- Closes a five-pole power terminal from below and holds its copper bars in place on a circuit board.
- Datum: board face z = 0; poles at x = 0, ±15, ±30 mm; wires come from +y.
- The terminal's body, of PA6-GF30, starts at z = 1.4 and covers 76 mm by y = -6.8 to 15.5; behind that it has a hood 13 mm wide over each bar, which ends at y = -13. It has four bores, 2.4 mm wide and 8.5 deep, at x = ±7.5 and ±22.5, y = 8.6. The two must not part in use.
- Each bar is 9 mm wide and lies at z = 14 to 16. Its inside bend ends at y = -7; its two pins, 2.4 x 2 mm, go down at y = -10, 3.3 either side of the pole.
- Each pole's clamp cage fills y = -5 to 5. Its apron, 6.5 x 2 mm, moves up and down at y = 7.3.
- The fitter's screwdriver pushes the bar down at y = 0, and wire ends are pushed through the cage.
- 40,000 a year, in cabinet air of 40 °C, near live metal.

The plate has to join a PA6-GF30 body for good, so I use the same plastic in its V0 grade and weld the two by ultrasound. Everything on it draws in one direction, and a plain two-part mould is enough.

- **Pin holes:** 2.32 x 1.92 mm, 0.04 tighter a side than the pins. They hold the bars upright until the body is on.
- **Tongues:** without a prop, the screwdriver would bend each bar over the 10 mm from its pins to the screw. A tongue 9 mm wide and 1.7 thick at its foot rises to the bar's underside and cuts that lever to about 5.5 mm. It starts at y = -7, clear of the bar's bend, and ends 0.3 mm behind the cage, so it also stops the wire.
- **Apron slots:** 7.1 x 4.6 mm, with 0.3 mm beside and in front of the apron.
- **Pegs:** four, 2.2 mm thick and 2.5 high, locate the body for welding.
- **Weld ridges:** two flat faces don't weld reliably by ultrasound, and the body could come off. So the plate's top has sharp ridges that melt first, 0.5 mm high and 1 wide at the foot: one 72 mm long at y = 12, and one 12 mm long at y = -12 behind each pole, under the hood's back wall.

The part in build123d (millimetres):

```python
"""Terminal base. Grips the bars' pins and is welded under the body, which its pegs locate. A tongue props each bar against the screwdriver, and stops the wire"""

import math
from build123d import *

OVER = 1
SIDES = (-1, 1)
PLAY, SNUG = 0.3, 0.1                       # at the cage and its apron; round each peg
PRESS = 0.04                                # a press fit in plastic
DRAFT = 1
SMALL_R = 0.5
POLES, POLE_PITCH = 5, 15
POLE_X = [(k - (POLES - 1) / 2) * POLE_PITCH for k in range(POLES)]
TERMINAL_LONG, TERMINAL_MOUTH, TERMINAL_BACK = POLES * POLE_PITCH + 1, 15.5, -13
TERMINAL_BASE = 1.4
TERMINAL_CORE = 2.4
TERMINAL_PEG = 2.5
TERMINAL_CORE_AT = [(x + POLE_PITCH / 2, 8.6) for x in POLE_X[:-1]]
WELD_RIDGE = (1, 0.5)                       # width at the foot, and height
WELD_RIDGES = (([0], 12, 72), (POLE_X, -12, 12))   # middles in x, y, and length: under the wire entries, and under each hood's back wall
CAGE_SIZE = (13.3, 10)
CAGE_WALL = 2
CAGE_BEND = 1.3
BAR_WIDE = 9
BAR_THICK = 2
BAR_TOP = 16
BAR_LEG = -10
BAR_PIN = 2.4
BAR_PINS = [(x + s * (BAR_WIDE - BAR_PIN) / 2, BAR_LEG) for x in POLE_X for s in SIDES]
APRON_WIDE = 6.5
APRON_Y = CAGE_SIZE[1] / 2 + CAGE_BEND + CAGE_WALL / 2
APRON_GROOVE, APRON_GROOVE_Y = APRON_WIDE + 2 * PLAY, (CAGE_SIZE[1] / 2 - OVER, APRON_Y + CAGE_WALL / 2 + PLAY)   # its way through body and base


def about(middle, size):
    return middle - size / 2, middle + size / 2


def level_plane(z):
    """For a sketch in x and y."""
    return Plane.XY.offset(z)


def outline(*corners, mode=Mode.ADD):
    """A polygon through corners (u, v) or (u, v, radius)."""
    places, runs = [Vector(corner[:2]) for corner in corners], []
    for k, (here, corner) in enumerate(zip(places, corners)):
        radius = corner[2] if len(corner) > 2 else 0
        back, on = (places[k - 1] - here).normalized(), (places[(k + 1) % len(places)] - here).normalized()
        half = math.radians(back.get_angle(on)) / 2
        reach, crown = radius / math.tan(half), radius / math.sin(half) - radius
        runs.append([here + back * reach, here + (back + on).normalized() * crown, here + on * reach] if radius else [here])
    with BuildLine() as edge:
        for run, following in zip(runs, runs[1:] + runs[:1]):
            if len(run) > 1:
                ThreePointArc(*run)
            if run[-1] != following[0]:
                Line(run[-1], following[0])
    return BaseSketchObject(Face(edge.wire()), mode=mode)


def patch(u, v, r=0, mode=Mode.ADD):
    """A rectangle over two spans, with a corner radius."""
    return outline((u[0], v[0], r), (u[1], v[0], r), (u[1], v[1], r), (u[0], v[1], r), mode=mode)


def extrude_to(level, angle=0, mode=Mode.ADD):
    """Extrudes the last sketch up to that coordinate. A positive draft angle narrows it on the way; its flanks stay planes and cones."""
    builder, solids = BuildPart._get_context(), []
    for face, plane in zip(builder.pending_faces, builder.pending_face_planes):
        way = Vector([abs(n) * (level - start) for n, start in zip(plane.z_dir, plane.origin)])
        solid = extrude(face, way.length, way, mode=Mode.PRIVATE).solid()
        flanks = solid.faces().filter_by(plane, reverse=True)
        solids.append(solid.draft(flanks, Plane(plane.origin, z_dir=way), angle) if angle else solid)
    builder.pending_faces, builder.pending_face_planes = [], []
    add(solids, mode=mode)


def each_pole():
    return GridLocations(POLE_PITCH, 0, POLES, 1)


tongue = (BAR_LEG + 1.5 * BAR_THICK, -CAGE_SIZE[1] / 2 - PLAY)
with BuildPart() as base:
    with BuildSketch():
        patch(about(0, TERMINAL_LONG), (TERMINAL_BACK, TERMINAL_MOUTH))
        with Locations(*BAR_PINS):
            Rectangle(BAR_PIN - 2 * PRESS, BAR_THICK - 2 * PRESS, mode=Mode.SUBTRACT)
        with each_pole():
            patch(about(0, APRON_GROOVE), APRON_GROOVE_Y, SMALL_R, mode=Mode.SUBTRACT)
    extrude(amount=TERMINAL_BASE)
    with BuildSketch(level_plane(TERMINAL_BASE)), each_pole():
        patch(about(0, BAR_WIDE), tongue)
    extrude_to(BAR_TOP - BAR_THICK, DRAFT)
    with BuildSketch(level_plane(TERMINAL_BASE)), Locations(*TERMINAL_CORE_AT):
        Circle(TERMINAL_CORE / 2 - SNUG)
    extrude(amount=TERMINAL_PEG, taper=DRAFT)
    # Sharp ridges that melt under ultrasound and make the weld
    for middles, y, long in WELD_RIDGES:
        with BuildSketch(*[Plane.YZ.offset(x) for x in middles]):
            outline(*[(v, TERMINAL_BASE) for v in about(y, WELD_RIDGE[0])], (y, TERMINAL_BASE + WELD_RIDGE[1]))
        extrude(amount=long / 2, both=True)

result = base.part
```
